This part closes the front of a linear actuator and centres it on the machine. Datum is the mounting face; distances run back into the actuator.

The machine has a 70 mm bore and four M6 bolts on a 90 mm circle, which pass through into the housing. The housing's face is at 11.5, with a 68 mm bore and four M3 threads on a 74 mm square; nothing there may stand proud of the mounting face. A bearing's outer ring starts at 21, with a 0.3 mm shim before it, and pushes forward with 3,000 N. A 58 mm nut flange turns between -4 and 6, and behind it a 55 mm rotor head whose seal track is centred at 18.5. Use a 55 × 63 × 5 lip seal and a 65 × 1.5 O-ring. A key must reach the nut's M6 grease plug along a line that enters the top flat at 6.3 and leans 15° forward. Outline 80 mm square, IP54, 1,000 a year.

One piece does three jobs on one axis: it centres the actuator, holds the seal and clamps the bearing. It is a slice of 6061-T6 square bar, turned, then milled and drilled.

A 3 mm high ring fits the machine's 70 mm bore. The 60 mm opening clears the nut's flange by 1 mm all round. At the back, a 67.92 mm spigot reaches to 20.7 and presses on the shim. Its thinnest section, where the O-ring groove meets the seal's seat, is 65.7 by 63 mm, or 273 mm², so 3,000 N makes 11 MPa. The groove leaves 1.15 mm for a 1.5 mm cord, a squeeze of 23%.

Notches 3.2 mm deep at the corners sink the M3 heads. The grease port is M8, with a 6.8 mm core that lets the M6 plug through. Its thread stops after 8.5 mm, inside the wall, so its own plug jams there and can't reach the turning nut.

The part in CadQuery (millimetres):

```python
"""Front plate. Carries the centring ring and the shaft seal; its spigot clamps the thrust bearings' outer rings through a shim."""

import math
import cadquery as cq

FLANGE = 80
EDGE_R = 1
PLATE_T = 11.5
BREAK, LEAD_IN = 0.3, 0.5  # edge break, and chamfer where pieces go together
REGISTER_PLAY = 0.08
M3_CLEAR = 3.4
PILOT_D, PILOT_H, OPENING_D = 70, 3, 60
MOUNT_PCD, MOUNT_CLEAR = 90, 6.3
PLATE_SCREW_SQUARE, NOTCH_R, NOTCH_DEPTH = 74, 3.3, 3.2
PORT_AT, PORT_LEAN, PORT_D, PORT_CORE = 6.3, 15, 8, 6.8
PORT_THREAD = 8.5
THRUST_OD = 68
THRUST_AT = 21
SHIM_T = 0.3
SPIGOT_END_AT = THRUST_AT - SHIM_T
SEAL_OD = 63
SEAL_W = 5
SEAL_AT = SPIGOT_END_AT - SEAL_W - LEAD_IN
GLAND_DEPTH = 1.15
GLAND_W = 2.1
PLATE_GLAND_AT = 13.2
PLATE_GLAND_D = THRUST_OD - 2 * GLAND_DEPTH


def polar(radius, angle):
    return radius * math.cos(math.radians(angle)), radius * math.sin(math.radians(angle))


def corners(x, y):
    return [(x, y), (-x, y), (-x, -y), (x, -y)]


MOUNT_HOLES = corners(*polar(MOUNT_PCD / 2, 45))
PLATE_SCREWS = corners(PLATE_SCREW_SQUARE / 2, PLATE_SCREW_SQUARE / 2)
PLATE_PILOT = [(PILOT_D - 2 * BREAK, -PILOT_H), (PILOT_D, BREAK - PILOT_H), (PILOT_D, 0)]
PLATE_SPIGOT = [(THRUST_OD - REGISTER_PLAY, PLATE_T), (THRUST_OD - REGISTER_PLAY, SPIGOT_END_AT - LEAD_IN), (THRUST_OD - 2 * BREAK, SPIGOT_END_AT)]
PLATE_BORE = [(SEAL_OD + LEAD_IN, SPIGOT_END_AT), (SEAL_OD, SPIGOT_END_AT - LEAD_IN), (SEAL_OD, SEAL_AT), (OPENING_D, SEAL_AT),
              (OPENING_D, BREAK - PILOT_H), (OPENING_D + 2 * BREAK, -PILOT_H)]
PLATE_PORT = cq.Plane(cq.Location((0, FLANGE / 2, PORT_AT), (PORT_LEAN - 90, 0, 0)))


def turned(outline):
    """Turned piece, from its half section revolved about z."""
    points = [(d / 2, z) for d, z in outline]
    return cq.Workplane("XZ").polyline(points).close().revolve(360, (0, 0, 0), (0, 1, 0))


def ring(inner, outer, low, high):
    return turned([(inner, low), (outer, low), (outer, high), (inner, high)])


# corner notches for the screw heads
notches = (
    cq.Workplane()
    .pushPoints(corners(PLATE_SCREW_SQUARE / 2 + NOTCH_R, PLATE_SCREW_SQUARE / 2 + NOTCH_R))
    .box(4 * NOTCH_R, 4 * NOTCH_R, NOTCH_DEPTH, centered=(True, True, False))
    .edges("|Z")
    .fillet(NOTCH_R)
)

plate = (
    cq.Workplane()
    .box(FLANGE, FLANGE, PLATE_T, centered=(True, True, False))
    .edges("|Z")
    .fillet(EDGE_R)
    .cut(cq.Workplane().circle(SEAL_OD / 2 + LEAD_IN).extrude(PLATE_T))
    .union(turned(PLATE_PILOT + PLATE_SPIGOT + PLATE_BORE))
    .cut(ring(PLATE_GLAND_D, THRUST_OD, PLATE_GLAND_AT, PLATE_GLAND_AT + GLAND_W))
    .cut(notches)
    .cut(cq.Workplane().pushPoints(PLATE_SCREWS).circle(M3_CLEAR / 2).extrude(PLATE_T))
    .cut(cq.Workplane().pushPoints(MOUNT_HOLES).circle(MOUNT_CLEAR / 2).extrude(PLATE_T))
    .cut(cq.Workplane(PLATE_PORT).circle(PORT_CORE / 2).extrude((FLANGE - OPENING_D + PORT_D) / 2, both=True))
    .cut(cq.Workplane(PLATE_PORT).circle(PORT_D / 2).extrude(PORT_THREAD, both=True))
)

result = plate
```
